- In a wire terminal, this part turns on the spot and lifts a steel cage, which squeezes the wire up against a fixed jaw with about 2.2 kN.
- Datum: the jaw's top face, on the screw's axis. Sizes in mm.
- Jaw: copper alloy, yield 400 MPa. The part's tip stands on it.
- Cage: tapped M4 through two roofs. Its top lies at 4.55 when open and 9.4 when shut.
- Housing: a bore of 8.4 round the head. A sloping shoulder over it falls from 13.3 high at radius 2.6 to 11.4 at radius 4.2, with a 6.5 driver hole through it. The part must not come out through this hole.
- Fitter: a flat screwdriver with a 5.5 blade, 1.2 N m, and 60 N of push.
- Yearly need: 140,000.
- Cabinet air up to 40 °C; it must still turn after years.

The length is the tight point here. The shut cage reaches 9.4 mm up from the tip, so the full thread must reach further. At 11 mm long with 1.1 mm of run-out, it reaches 9.9 mm. A 10 mm screw would stop at 8.9 mm, and the head of a 12 mm one would not fit under the shoulder.

The head is 8 mm wide, so it cannot leave through the 6.5 mm hole. It is only 2.1 mm high, and its domed flank follows the shoulder's slope. The slot is 1.2 mm wide and 1 mm deep.

The flat tip is 3.1 mm across and presses on the jaw with 2,200 / 7.5 = 290 MPa, below the jaw's yield. Below the cage, the thread's core carries 2,200 / 7.7 = 285 MPa. Above the cage it bears no thrust, but the 1.2 N m twists it with 1,200 / 6.1 = 197 MPa of shear, which counts as about 340 MPa against the yield. I estimate about 460 MPa at the slot's root, still to be tested, so the screw is hardened to class 8.8, with a yield of 640 MPa.

It is cold headed from 23MnB4, slotted, thread-rolled and zinc-plated, which wastes little metal.

The model, in OpenSCAD:

```openscad
// Terminal screw. M4, class 8.8, slotted, tightened to 1.2 N m; its head is low, so that the full thread reaches past the shut cage.
// The origin is the middle of the head's underside, 11 mm above the jaw's top face; z points up.

$fn = 96;
eps = 0.01;

SCREW_D = 4;
SCREW_L = 11;
POINT_D = 3.1;
HEAD_D = 8;
HEAD_H = 2.1;
HEAD_RIM = 0.3;
HEAD_FLAT = 4.9;
DOME_R = 6.4;
KERF_W = 1.2;
KERF_DEPTH = 1;

point = [POINT_D / 2, -SCREW_L];
rim = [HEAD_D / 2, HEAD_RIM];
crown = [HEAD_FLAT / 2, HEAD_H];

// Points strictly between a and b on an arc of radius r, counterclockwise from a to b
function arc_between(a, b, r, steps = 16) =
    let (
        chord = b - a,
        len = norm(chord),
        centre = (a + b) / 2 + [-chord[1], chord[0]] / len * sqrt(r * r - len * len / 4),
        start = atan2(a[1] - centre[1], a[0] - centre[0]),
        sweep = 2 * asin(len / (2 * r))
    )
    [for (i = [1 : steps - 1])
        let (t = start + sweep * i / steps)
        centre + r * [cos(t), sin(t)]];

module profile() {
    polygon(concat(
        [
            crown,
            [0, HEAD_H],
            [0, -SCREW_L],
            point,
            [SCREW_D / 2, 0.5 - SCREW_L],
            [SCREW_D / 2, 0],
            [HEAD_D / 2, 0],
            rim
        ],
        arc_between(rim, crown, DOME_R)
    ));
}

module screw() {
    difference() {
        rotate_extrude() profile();
        translate([-HEAD_D / 2, -KERF_W / 2, HEAD_H - KERF_DEPTH])
            cube([HEAD_D, KERF_W, KERF_DEPTH + eps]);
    }
}

screw();
```
